The front of a walking robot is a metal box with an ultrasonic distance sensor inside. This panel finishes the box's face and covers the open screw holes beside the sensor.

Datum: the middle of the body's height on the centre line, y up.

- Box face: 48 mm wide, from y = −51.5 to 40.5.
- Threads in the face: M2.5 at (±16.5, 34) and (±16.5, −32).
- Sensor: two round cans, 24 mm at y = 12 and 16 mm at y = −14, which stand 2 mm out of the face. Nothing may stand in front of them or touch them.
- Holes to cover: 2 mm, at (±14.5, −8).
- Sand, splashes and knocks from stones; no other load.
- Two a year.

I laser this panel from black acetal sheet, which takes up little water and needs no paint. The sheet is 2 mm thick, so the sensor's cans end flush with its front: they are shielded from knocks at the side and nothing shades them.

The outline is 41 × 73 mm with 1 mm corners. It leaves 3.5 mm of the box face free on each side, and at least 3.5 mm from each screw's centre to the panel's edge.

The can holes are 24.5 and 16.5 mm, a gap of 0.25 mm all round, so the panel doesn't touch the cans. The web between them is 5.5 mm wide. The two sensor screw holes lie under solid sheet. Four 2.9 mm holes take the M2.5 screws.

CAD program (CadQuery, mm):

```python
"""Nose panel."""

import cadquery as cq

CLEAR = {2: 2.1, 2.5: 2.9, 3: 3.4, 4: 4.5, 5: 5.5}
FACE, FACE_T, FACE_Y, CAN_PLAY = (41, 73), 2, 1, 0.5
RANGER_CANS = ((24, 12), (16, -14))


def corners(x, y):
    return [(i * x, j * y) for j in (-1, 1) for i in (-1, 1)]


FACE_SCREWS = [(x, y + FACE_Y) for x, y in corners(16.5, 33)]


panel = (
    cq.Workplane("XY")
    .center(0, FACE_Y)
    .rect(*FACE)
    .extrude(FACE_T)
    .edges("|Z")
    .fillet(1)
)
panel = panel.cut(
    cq.Workplane("XY").pushPoints(FACE_SCREWS).circle(CLEAR[2.5] / 2).extrude(FACE_T)
)
for d, y in RANGER_CANS:
    panel = panel.cut(
        cq.Workplane("XY").center(0, y).circle((d + CAN_PLAY) / 2).extrude(FACE_T)
    )

result = panel
```
